Close the free end of a vacuum gauge's measuring tube gas-tight, and give the link that drives the pointer something to bear on. The tube is hard-drawn bronze, flat-oval, 20 × 4 mm outside, and has 3.4 mm between its rear edge and the case floor; the link's pin, with a 1 mm shank, stands 5.5 mm beyond the tube's end, in the middle of its 4 mm thickness, and its shoulder rests 3.1 mm in front of the tube's front edge. The tube holds air or nitrogen at -50 to 150 °C, down to full vacuum with room air outside, its end travels about 2.5 mm, the link loads the pin with less than 0.1 N, and 30,000 gauges a year each take one.

One pressing does both jobs: a cap over the tube, with a lug bent from its rim. A separate lug would need another joint.

The forces are small. Room air presses the cap onto the tube with 0.1 MPa × 77 mm² = 8 N. Tightness matters more, so the cap laps the tube by 2.5 mm with a 0.1 mm gap all round for soft solder. Brazing would soften the drawn tube.

I draw it from 0.5 mm brass C260, which forms deeply and solders well. The inner floor radius is 1 mm, two thicknesses, so the sheet does not tear. The tube's end rests on that radius, which fixes the lap. The mouth flares at 1.5 mm radius and gives the solder a place to enter. The rim stands 1.9 mm outside the tube and leaves 1.5 mm to the case floor.

The lug is 4 mm wide and has a 1.1 mm hole for the pin's shank.

CAD program (FreeCAD, mm):

```python
"""End piece. A drawn cap that laps the tube's tip all round, with a lug bent from its rim; the tube ends at z = 0."""

import FreeCAD as App
import Part
from FreeCAD import Vector
from math import sqrt

STEM_Z = 22
SOLDER_GAP = 0.1
TUBE_W = 20
TUBE_H = 4
CAP_T, CAP_R, CAP_LAP, CAP_RIM, LUG_W, LUG_OUT, LUG_EYE = 0.5, 1, 2.5, 0.3, 4, 3.1, 5.5
RIVET_PLAY = 0.1
PIVOT_SHANK = 1
TUBE_Z = STEM_Z - (TUBE_W - TUBE_H) / 2
LUG_Z = TUBE_Z + TUBE_W / 2 + LUG_OUT  # front face of the lug; like TUBE_Z a height from the back of the case, which runs along x here
CAP_FLOOR = sqrt(CAP_R**2 - (CAP_R - SOLDER_GAP)**2) - CAP_R  # from the tube's tip, which seats on the floor's radius
CAP_MOUTH = CAP_LAP + CAP_R + CAP_T


def bar(a, b, width, depth):
    """A round-ended bar between two centres, extruded by the vector depth."""
    tip = (b - a).normalize() * (width / 2)
    side = Vector(depth).normalize().cross(tip)
    outline = Part.Wire([
        Part.LineSegment(a - side, b - side).toShape(),
        Part.Arc(b - side, b + tip, b + side).toShape(),
        Part.LineSegment(b + side, a + side).toShape(),
        Part.Arc(a + side, a - tip, a - side).toShape(),
    ])
    return Part.Face(outline).extrude(depth)


def tube_slot(margin, z, height):
    """The tube's outline, grown by margin all round, from z up."""
    x = (TUBE_W - TUBE_H) / 2
    return bar(Vector(-x, 0, z), Vector(x, 0, z), TUBE_H + 2 * margin, Vector(0, 0, height))


def cap_form(inset):
    """All that lies under the end piece's inner face, moved in by inset: a well for the cup and an edge for the lug."""
    gap, flare = SOLDER_GAP + inset, CAP_R + CAP_T - inset
    front, top, floor = LUG_Z - TUBE_Z - inset, CAP_MOUTH - inset, CAP_FLOOR - inset

    form = Part.makeBox(2 * TUBE_W, TUBE_W, TUBE_W, Vector(front - 2 * TUBE_W, -TUBE_W / 2, top - TUBE_W))
    bend = [e for e in form.Edges
            if abs(e.CenterOfMass.x - front) < 1e-6 and abs(e.CenterOfMass.z - top) < 1e-6]
    form = form.makeFillet(2 * CAP_T - inset, bend)

    well = tube_slot(gap, floor, TUBE_W)
    well = well.makeFillet(CAP_R + inset, [e for e in well.Edges if abs(e.CenterOfMass.z - floor) < 1e-6])
    form = form.cut(well)

    mouth = [e for e in form.Edges
             if all(abs(v.Z - top) < 1e-6 and abs(v.Y) < TUBE_H for v in e.Vertexes)]
    return form.makeFillet(flare, mouth)


brim = SOLDER_GAP + CAP_T + CAP_R + CAP_RIM
cap = tube_slot(brim, -LUG_EYE, CAP_MOUTH + LUG_EYE)

lug = bar(Vector(0, 0, -LUG_EYE), Vector(0, 0, 2 * CAP_MOUTH), LUG_W, Vector(TUBE_W, 0, 0))
eye = Part.makeCylinder((PIVOT_SHANK + RIVET_PLAY) / 2, TUBE_W + 2, Vector(-1, 0, -LUG_EYE), Vector(1, 0, 0))
cap = cap.fuse(lug.cut(eye))

cap = cap.common(cap_form(0)).cut(cap_form(CAP_T))

result = cap.removeSplitter()
Part.show(result)
```
